A small hand valve shuts one finger out of an air-driven therapy glove; this is its fixed part. The datum is where the air axis crosses the axis of the turning plug, with z along the plug toward its handle. Silicone tubes of 4 mm bore push on at both ends. The plug carries a rubber seal from z −3.4 to 2.6, bored 2.4 mm, 8.3 mm across at z 0 when free and wanting 0.15 mm of squeeze all round; it widens upward by 1° a side. Two lugs under the handle, 44.5° wide, out to radius 5.6 and down to z 5.2, must stop it after 90°. Above the seal the plug has a neck, 7.9 mm across at z 2.6 and widening alike, and the handle's hub turns above z 7.2. A 12 mm cap turns below z −5.7. Pressure is −50 to +110 kPa, and fingers push the handle with 10 N at 15 mm. 200,000 a year.

Sealing sets the bore. It is 8.0 mm across at the crossing and opens by 1° a side, which suits the seal and lets the core pull out.

Round it stands a PP barrel of 12 mm, so 2 mm of wall is left at the air way. The barrel ends at z −5.5, 0.2 mm above the cap.

Each tube gets a spigot 6 mm long with a 4.6 mm shank and a single 5.1 mm barb, which stretches the 4 mm tube by about a quarter. Two side cores, one from each end, form the 2.4 mm air way.

The top rim has two notches of 135°, 2 mm deep. A 44.5° lug turns through 90° in them before it meets the rim that remains. A 10 N push at 15 mm puts 15 N on each stop, or about 6 MPa on 1.5 × 1.8 mm, so the stops need no metal.

The part in CadQuery (millimetres):

```python
"""Valve body."""

import math
import cadquery as cq

DRAFT = 1
TUBE_D = 7
NIPPLE_D, NIPPLE_BARB, NIPPLE_TIP, NIPPLE_L, AIR_D = 4.6, 5.1, 4, 6, 2.4  # for 4 mm bore tube
NIPPLE = (NIPPLE_D, NIPPLE_BARB, NIPPLE_TIP, NIPPLE_L)
BARREL_D = 12
BARREL_H = 14
PLUG_D = 8
PLUG_PLAY = 0.1
LUG_H = 2
LUG_ANGLE = 45
VALVE_TURN = 90
FOOT_CAP_T = 1.3
STEM_END = FOOT_CAP_T - BARREL_H / 2
VALVE_SHOULDER, HUB_Z = 6.5, BARREL_H / 2 + 0.2


def barb_profile(shank, barb, tip, length):
    """Radii and heights of a spigot with one barb halfway."""
    return [(shank / 2, 0), (shank / 2, length / 2 - 0.3), (barb / 2, length / 2), (tip / 2, length)]


def sector(plane, radius, angle, middle):
    def rim(degrees):
        a = math.radians(degrees)
        return radius * math.cos(a), radius * math.sin(a)

    return (
        plane.moveTo(0, 0)
        .lineTo(*rim(middle - angle / 2))
        .threePointArc(rim(middle), rim(middle + angle / 2))
        .close()
    )


def bore_radius(z):
    return PLUG_D / 2 + z * math.tan(math.radians(DRAFT))


def turned(profile, plane="XZ"):
    """A round body about the plane's upright axis, from its radii and heights."""
    ends = [(0, profile[k][1]) for k in (-1, 0)]
    return cq.Workplane(plane).polyline([*profile, *ends]).close().revolve(360, (0, 0, 0), (0, 1, 0))


half = BARREL_H / 2
barrel = turned(
    [(BARREL_D / 2 - abs(z) * math.tan(math.radians(DRAFT)), z) for z in (STEM_END + 2 * PLUG_PLAY, 0, half)]
)
tube = cq.Workplane("XZ").circle(TUBE_D / 2 - 0.2).extrude(VALVE_SHOULDER, both=True)
nipple = turned(barb_profile(*NIPPLE), "XY").translate((0, VALVE_SHOULDER, 0))
valve_bore = turned([(bore_radius(z), z) for z in (-half, HUB_Z)])
air = cq.Workplane("XZ").circle(AIR_D / 2).extrude(VALVE_SHOULDER + NIPPLE_L, both=True)

body = barrel.union(tube).union(nipple).union(nipple.mirror("XZ")).cut(valve_bore).cut(air)
for lug in (90, 270):
    plane = cq.Workplane("XY", origin=(0, 0, half - LUG_H))
    body = body.cut(sector(plane, BARREL_D, VALVE_TURN + LUG_ANGLE, lug - VALVE_TURN / 2).extrude(LUG_H))

result = body
```
